- This is the inner end of a drone's removable arm. It slides into a fixed socket and carries the arm tube.
- Datum: the socket's mouth. Inward is negative, outward positive.
- Socket: 40 mm bore, free to -62 mm. A 4 mm dowel at -38 mm reaches 2.4 mm in from the top and must hold the arm upright before the connector meets, 13.5 mm from home.
- A threaded collar with a 43.4 mm bore pulls on a face at +4 mm and slides back over the arm.
- Arm tube: carbon, 40 x 38 mm, starting at +22 mm, with a level 3 mm cross pin at +38 mm.
- Connector insert: 36.2 mm across, 23 mm long, its back at -38 mm, clocked by an M3 screw at -42.5 mm, 45° to the left of the top looking outward. A groove along its top, 4.6 mm wide and 0.9 mm deep, lets the dowel pass.
- Seal: O-ring 37 x 1.5.
- Bending: 70 N m. Melt water and -40 °C.
- 600 are needed yearly.

A hollow round part with close fits is turned from 6061. The keyway is then milled and the cross holes drilled.

The nose is 39.95 mm in the 40 mm bore and 62 mm long, so the bore takes the bending. A 45 mm flange, 4 mm thick, seats on the mouth and gives the collar its face. The 43 mm neck behind it lets the collar slide back.

The O-ring groove is 37.7 mm at its root, which squeezes the ring by 23%. It is also the weak section: with the 35 mm bore its modulus is 1,350 mm³, so 70 N m gives 52 MPa.

The keyway is 4.1 mm wide and opens to 8 mm at the nose. The dowel guides the arm over the last 21 mm, well before the connector meets. The tail is 37.8 mm across and enters the tube by 60 mm, with 0.1 mm of glue all round. A step in the bore stops the insert.

CAD program (CadQuery, mm):

```python
"""Spigot."""

import cadquery as cq

KEYWAY = 4.1
KEY_X, KEY_FLARE = -38, (3, 8)  # the key holds the arm upright over the last 21; the hood meets at 13.5 and the contacts at 8
SPIGOT_NOSE = [(38.35, -62), (39.95, -61.2), (39.95, 0), (45, 0)]
SPIGOT_TAIL = [(45, 4), (43, 4), (43, 21.5), (42, 22), (37.8, 22), (37.8, 81.2), (36.2, 82)]
SPIGOT_BORE, SEAL_GROOVE = 35, (37.7, -14, 2)  # groove for O-ring 37 x 1.5
SPIGOT_SEAT = [(37.2, -62), (36.4, -61.6), (36.4, -38), (SPIGOT_BORE, -38)]
PLUG_SCREW = (-42.5, 19.8)
INSERT_ROLL = -45
TUBE_D = 40
TUBE_FROM = 22
TUBE_PIN = 16
SPRING_PIN = 3


def section(outside, inside):
    """The half section of a turned piece, from its outer and inner outlines."""
    points = [(s, d / 2) for d, s in [*outside, *inside[::-1]]]
    return cq.Workplane("XZ").polyline(points).close()


def insert_screw(x, radius, d, depth):
    """The seat of the set screw that clocks a connector insert. It is set once, with its tip loose in the insert, and clamps nothing."""
    seat = cq.Workplane("XY", origin=(x, 0, radius)).circle(d / 2).extrude(-depth)
    return seat.rotate((0, 0, 0), (1, 0, 0), INSERT_ROLL)


nose, (flare, mouth) = SPIGOT_NOSE[0][1], KEY_FLARE
spigot = section(
    SPIGOT_NOSE + SPIGOT_TAIL, [*SPIGOT_SEAT, (SPIGOT_BORE, SPIGOT_TAIL[-1][1])]
).revolve(360, (0, 0, 0), (1, 0, 0))

root, start, width = SEAL_GROOVE
seal_groove = cq.Workplane("YZ", origin=(start, 0, 0)).circle(TUBE_D).circle(root / 2).extrude(width)

# keyway with a flared mouth
keyway = (
    cq.Workplane("XY", origin=(nose, 0, 10))
    .slot2D(2 * (KEY_X + 1 - nose) + KEYWAY, KEYWAY)
    .extrude(20)
)
key_mouth = (
    cq.Workplane("XY", origin=(nose, 0, 10))
    .polyline([(0, mouth / 2), (0, -mouth / 2), (flare, -KEYWAY / 2), (flare, KEYWAY / 2)])
    .close()
    .extrude(20)
)

cross_hole = (
    cq.Workplane("XZ", origin=(TUBE_FROM + TUBE_PIN, 0, 0))
    .circle(SPRING_PIN / 2)
    .extrude(TUBE_D, both=True)
)

result = (
    spigot.cut(seal_groove)
    .cut(keyway.union(key_mouth))
    .cut(insert_screw(PLUG_SCREW[0], 30, 3, 20))
    .cut(cross_hole)
)
```
